At the end of its opening stroke, a gripper's piston runs into the cylinder's end wall at up to 130 mm/s. Something has to soften that stop.

Neighbours:
- a 9.96 mm rod through the centre, on which the part should stay without fasteners;
- the piston's front, with a round recess 20 mm in diameter and 1 mm deep;
- a flat end wall, 2.5 mm from the recess floor when the stroke ends.

The piston pushes with up to 295 N. On the return, air enters at the rim and must act at once on the whole front of the piston, 412 mm². The part must not be able to go in the wrong way round. It lives in greased air at -10 to 60 °C. Make 6,000 a year.

A flat ring of TPU gives way under the blow, recovers and stands up to grease. It is injection moulded, since the vents on both faces would be awkward to cut from sheet.

The ring is 20 mm outside, to fill the piston's recess, and 2.5 mm thick, so 1.5 mm stands proud. Its bore is 9.4 mm. Stretched over the rod, it holds itself in place.

A plain ring pressed on the wall would hide about 236 of the 412 mm² from the returning air. So four radial vents, 1.5 mm wide and 0.5 mm deep, cross each face from rim to bore. Both faces have them, which makes the ring reversible. The two sets are turned by 45 degrees to each other, so no vent lies over another and the ring keeps at least 2 mm of thickness everywhere.

At 295 N the pressure on the vented face is about 1.4 MPa.

CAD program (FreeCAD, mm):

```python
"""Bumper."""

import FreeCAD as App
import Part
from FreeCAD import Vector

BUMPER_D = 20
BUMPER_THICK = 2.5
BUMPER_GRIP = 0.6
VENTS, VENT_WIDTH, VENT_DEPTH = 4, 1.5, 0.5  # air gets under the seated bumper; on both faces, so it fits either way round
ROD_D = 10

bumper = Part.makeCylinder(BUMPER_D / 2, BUMPER_THICK)
bumper = bumper.cut(Part.makeCylinder((ROD_D - BUMPER_GRIP) / 2, BUMPER_THICK))

vents = []
for level, start in ((0, 180 / VENTS), (BUMPER_THICK, 0)):
    corner = Vector(BUMPER_D / 3 - BUMPER_D / 4, -VENT_WIDTH / 2, level - VENT_DEPTH)
    vent = Part.makeBox(BUMPER_D / 2, VENT_WIDTH, 2 * VENT_DEPTH, corner)
    for i in range(VENTS):
        vents.append(vent.rotated(Vector(0, 0, 0), Vector(0, 0, 1), start + i * 360 / VENTS))
bumper = bumper.cut(vents)

result = bumper
Part.show(result)
```
